On a tool's side bracket stands a small upright air cylinder that balances a sliding handle. It hides inside a square guard tube, 44 × 44 mm, closed above. Your part closes the corner under that tube and carries the cylinder.

Put the origin on the cylinder's axis, at the foot of the guard. The bracket, a tube 44 mm wide with its underside at the same height, arrives from -y and ends at the guard. A flat plate stands against the guard's face at y = +22 mm and runs on below it. The cylinder's body is 30 mm round and must go in and out from below. It comes with its own seat plate, 8 mm thick, held by two M6 × 16 screws from below at x = ±30, y = -40 mm.

A lock on the cylinder can load it with 400 N up or down. We build 20 a year.

The cylinder can only enter from below, so the plate has a 32 mm hole for the 30 mm body, and the screws must hold from underneath. They reach 8 mm past the seat plate. A 10 mm plate takes that in tapped M6 holes, with no nuts to hold.

The screws stand 8 mm outside the bracket's sides, so the plate is 78 mm wide, which leaves 9 mm from each hole's center to the edge. It runs from y = +22, flush against the upright plate, to y = -90. That puts 68 mm of it under the bracket, for welds along both of its sides. The free corners have a 12 mm radius.

The load is only 400 N, so S235 will do. The plate is laser cut and welded to guard and bracket. The M6 holes are drilled and tapped afterwards.

The part in CadQuery (millimetres):

```python
"""Nose plate. Its underside is on z = 0 here, so the foot of the guard, the brief's origin, is at z = 10."""

import cadquery as cq

BRACKET_W = 44
NOSE_W = 78
NOSE_LONG = 112
NOSE_T = 10
SEAT_BOLTS = [(-30, -40), (30, -40)]
BALANCER_D = 30


def make_nose_plate():
    back = BRACKET_W / 2
    return (
        cq.Workplane("XY")
        .center(0, back - NOSE_LONG / 2)
        .rect(NOSE_W, NOSE_LONG)
        .extrude(NOSE_T)
        .edges("|Z")
        .edges("<Y")
        .fillet(12)
        .faces(">Z")
        .workplane(origin=(0, 0, 0))
        .hole(BALANCER_D + 2)
        .pushPoints(SEAT_BOLTS)
        .hole(6)  # tapped M6
    )


result = make_nose_plate()
```
